- Inner half of the drum-shaped silver cuff on a toy robot's left forearm. It joins an outer half on a plane through the forearm's axis.
- Datum: that axis, with y = 0 close to the rim of the cuff's front wall, y toward the elbow. The wall's middle stands forward to y = -1.2.
- Arm stub: 35 mm diameter from y = 16.8 back, with a 38.5 mm flange just before it. A 3.1 mm hole at y = 19 faces this half.
- Outer half: 42 mm diameter at y = 2.6, 47 mm at y = 19.5. It has panels sunk 0.6 mm every 45°, from y = 3.8 to 18.2, and the pattern should go on.
- The hand's 13 mm high tenon lies in a notch of the outer half's front wall and ends at the joint plane. This half must keep it in. Between the tenon's shoulders there are 2.4 mm for the wall.
- Load: 21 N on the hand, any way, when the toy is shaken by it.
- 60,000 a year.

The hand is held by being shut in. So this half has an unbroken front wall, about 1.8 mm thick, which closes the outer half's notch at the joint plane. The tenon then can't slide out sideways.

At the back, a lip of 35.1 mm bore closes round the 35 mm stub. It is smaller than the stub's flange, so the joined cuff can't be pulled off over it. A 2.9 mm peg inside enters the stub's hole, and fixes both the cuff's place and its turn.

Lip and pegs alone would be too weak for 21 N across the forearm and square to the peg. The hand's middle is 37 mm before the lip, which makes 780 N mm. The lip is only 1.7 mm long, so this peg and its fellow in the outer half, 3.75 mm from the lip's middle, would get some 210 N. On a 4 mm lever that would bend each at about 150 MPa, where ABS bears about 40.

So a rib inside, with its middle at y = 15.6, closes round the stub's flange with a 38.6 mm bore. Rib and lip take the tilt 7 mm apart, with about 110 N. On the rib's edge, 0.6 mm wide, that is 110 / (0.6 x 38.6) = 5 MPa. Rib and lip have 0.05 mm of play all round and the pegs between them 0.06, so the tilt doesn't reach the pegs. The rib is 0.8 mm thick at its root, since a thicker one would show as a sink mark in the panels. The ring must be whole, so I ask the outer half's designer for the same rib: same place, bore and thickness.

I mould it in ABS, which takes cement along the joint and silver paint outside. The drum's wall is 1.8 to 2 mm thick, and 1.2 to 1.4 mm under the panels.

The panels would lock in the mould if their sides were square to the drum. The three full ones therefore have sides that run with the mould's opening and widen outward. The two at the joint become plain flats without side walls, and meet the outer half's flats.

CAD program (OpenSCAD, mm):

```openscad
// Left cuff inner.

$fn = 192;
eps = 0.001;

CORE_DRAFT = 0.7;
PEG = 3;
CUFF_L = 23.5;
STUB_D = 35;
CUFF_FRONT = [42, 2.6];  // diameter and y at each end of its taper
CUFF_BACK = [47, 19.5];
CUFF_PANELS = [45, 90, 135];
CUFF_PANEL_Y = [3.8, 18.2];
CUFF_PANEL_HALF = 10;
CUFF_PANEL_DEPTH = 0.6;
CUFF_PEG = 19;
CUFF_RIB = [STUB_D + 3.6, 15.6];  // bore and middle of the rib that bears on the stub's flange

narrow = CUFF_FRONT[0];
start = CUFF_FRONT[1];
wide = CUFF_BACK[0];
end = CUFF_BACK[1];
front = CUFF_PANEL_Y[0];
back = CUFF_PANEL_Y[1];

// Radius of the panels' floor at y
function sunk(y) = (narrow + (wide - narrow) * (y - start) / (end - start)) / 2 - CUFF_PANEL_DEPTH;

function panel(middle) = [
    for (p = [[front, 1], [back, 1], [back, -1], [front, -1]])
        [p[0], sunk(p[0]) * cos(middle + p[1] * CUFF_PANEL_HALF)]
];

function drafted(d, length) = d + 2 * abs(length) * tan(CORE_DRAFT);

// A window along x that has its (y, z) outline at tip and widens toward root.
module widening(points, tip, root) {
    rotate([90, 0, 90])
        hull() {
            translate([0, 0, tip])
                linear_extrude(eps)
                    polygon(points);
            translate([0, 0, root - eps])
                linear_extrude(eps)
                    offset(delta = abs(root - tip) * tan(CORE_DRAFT))
                        polygon(points);
        }
}

// A solid of revolution about y from (diameter, level) points.
module turned(profile) {
    rotate([-90, 0, 0])
        rotate_extrude()
            polygon([for (p = profile) [p[0] / 2, p[1]]]);
}

// A boss along x of diameter d at its tip, with draft.
module post(centre, d, tip, root) {
    translate([tip, centre[0], centre[1]])
        rotate([0, 90, 0])
            cylinder(h = root - tip, d1 = d, d2 = drafted(d, root - tip));
}

module halved() {
    intersection() {
        children();
        translate([0, -120, -120])
            cube([60, 240, 240]);
    }
}

// Outside of half a cuff on the +x side of its seam, with its sunk panels.
module cuff_skin() {
    difference() {
        halved()
            turned([
                [0, -1.2], [3, -1.2], [narrow - 7.5, 0.2], CUFF_FRONT, CUFF_BACK,
                [wide - 6.5, CUFF_L - 0.1], [3, CUFF_L + 1.4], [0, CUFF_L + 1.4]
            ]);
        difference() {
            for (middle = CUFF_PANELS)
                widening(panel(middle), -1, 30);
            turned([[0, start], [2 * sunk(start), start], [2 * sunk(end), end], [0, end]]);
        }
        // The two panels on the seam are flats without side walls, which the mould couldn't leave
        for (side = [-1, 1])
            widening([
                [front, side * sunk(front)], [back, side * sunk(back)],
                [back, side * 30], [front, side * 30]
            ], -1, 8);
    }
}

// The room inside, less the rib and the peg that stand in it.
module cuff_room() {
    bore = CUFF_RIB[0];
    level = CUFF_RIB[1];
    difference() {
        turned([
            [0, 0.6], [3, 0.6], [narrow - 8.6, 2], [narrow - 3.6, start + 1],
            [wide - 4, end - 0.6], [wide - 7.8, CUFF_L - 2],
            [STUB_D + 0.1, CUFF_L - 1.6], [STUB_D + 0.1, CUFF_L + 2], [0, CUFF_L + 2]
        ]);
        // 0.8 thick where it meets the wall
        turned([
            [bore, level - 0.3], [bore, level + 0.3],
            [bore + 6.8, level + 0.5], [bore + 6.8, level - 0.5]
        ]);
        post([CUFF_PEG, 0], PEG - 0.1, STUB_D / 2 - 3, 26);
    }
}

module cuff_half() {
    difference() {
        cuff_skin();
        cuff_room();
    }
}

mirror([1, 0, 0])
    cuff_half();
```
